On a welding carriage, a horizontal 15 mm square bar carries a vertical torch slide. I need the piece that joins them, 600 a year.

Put the datum on the bar's axis, on its outer face. The bar has M5 threads at ±21.5 mm along its length. Between them an M6 button-head screw clamps bar and joining piece to the chassis; when it is slack, the whole unit slides past it, 12.5 mm forward and 10 mm back. A second M6 screw, 43 mm behind the first and slackened with it, holds the bar alone; its 10.5 mm head stands on the bar's outer face. The slide's fixed block stands on the outside, centred 51 mm above the bar's axis. It is 47 mm wide and 31 mm high, with M5 threads at ±19.5 mm across.

A moving frame runs 0.5 mm in front of your outer face and comes down to 5.5 mm above the bar's axis. The torch weighs 1.5 kg and hangs about 80 mm out. Sparks and dust are normal.

A flat plate does this. I cut it by laser from 5 mm 6061 aluminium, 55 mm wide and 73 mm high, from the bar's lower edge to nearly the top of the block.

The torch puts 15 N x 80 mm = 1.2 N m on it. Across the full width the section modulus is 55 x 5² / 6 = 229 mm³, so the stress is about 5 MPa. The weakest section runs through the slot and the two bar screws: 55 - 31 - 2 x 5.5 = 13 mm of width is left, and only 2.15 mm of its thickness lies clear of the countersinks. That much alone has 13 x 2.15² / 6 = 10 mm³, so the torch stresses it to 120 MPa at most, half of the 240 MPa at which 6061-T6 yields; the thickness is there for the countersinks.

The frame passes only 0.5 mm away, so no screw head may stand out under it. The two bar screws are countersunk from the outer face. The two block screws come from behind and are countersunk in the inner face.

The slot for the M6 screw is 7 mm wide and 31 mm long. With a 6 mm shank that allows 12.5 mm each way; backward, the plate's edge meets the next screw's head after 10 mm. Its button head bears on the plate and clamps plate and bar together.

The model, in CadQuery:

```python
"""Guide plate."""

import cadquery as cq

BOTH = (-1, 1)
CLEARANCE = {3: 3.4, 4: 4.5, 5: 5.5, 6: 6.6, 8: 9}  # ISO 273 medium
SUNK_HEAD = 2.24  # ISO 10642: head over thread diameter

RAIL = 15
RAIL_Z = 23
RAIL_PITCH = 43
RAIL_SLOT_L = 31
RAIL_SLOT_W = 7
GUIDE_W, GUIDE_H, GUIDE_T, GUIDE_CORNER = 55, 73, 5, 1
SLIDE_Z = 74
BLOCK_SCREW = 19.5
SCREW = 5

result = (
    cq.Workplane("XY")
    .center(0, (GUIDE_H - RAIL) / 2)
    .rect(GUIDE_W, GUIDE_H)
    .extrude(GUIDE_T)
    .edges("|Z")
    .chamfer(GUIDE_CORNER)
    .copyWorkplane(cq.Workplane("XY"))
    .slot2D(RAIL_SLOT_L, RAIL_SLOT_W)
    .cutBlind(GUIDE_T)
    # rail screws, sunk from the top
    .copyWorkplane(cq.Workplane("XY", origin=(0, 0, GUIDE_T)))
    .pushPoints([(s * RAIL_PITCH / 2, 0) for s in BOTH])
    .cskHole(CLEARANCE[SCREW], SUNK_HEAD * SCREW, 90)
    # block screws, sunk from below; YX looks down, with x and y swapped
    .copyWorkplane(cq.Workplane("YX"))
    .pushPoints([(SLIDE_Z - RAIL_Z, s * BLOCK_SCREW) for s in BOTH])
    .cskHole(CLEARANCE[SCREW], SUNK_HEAD * SCREW, 90)
)
```
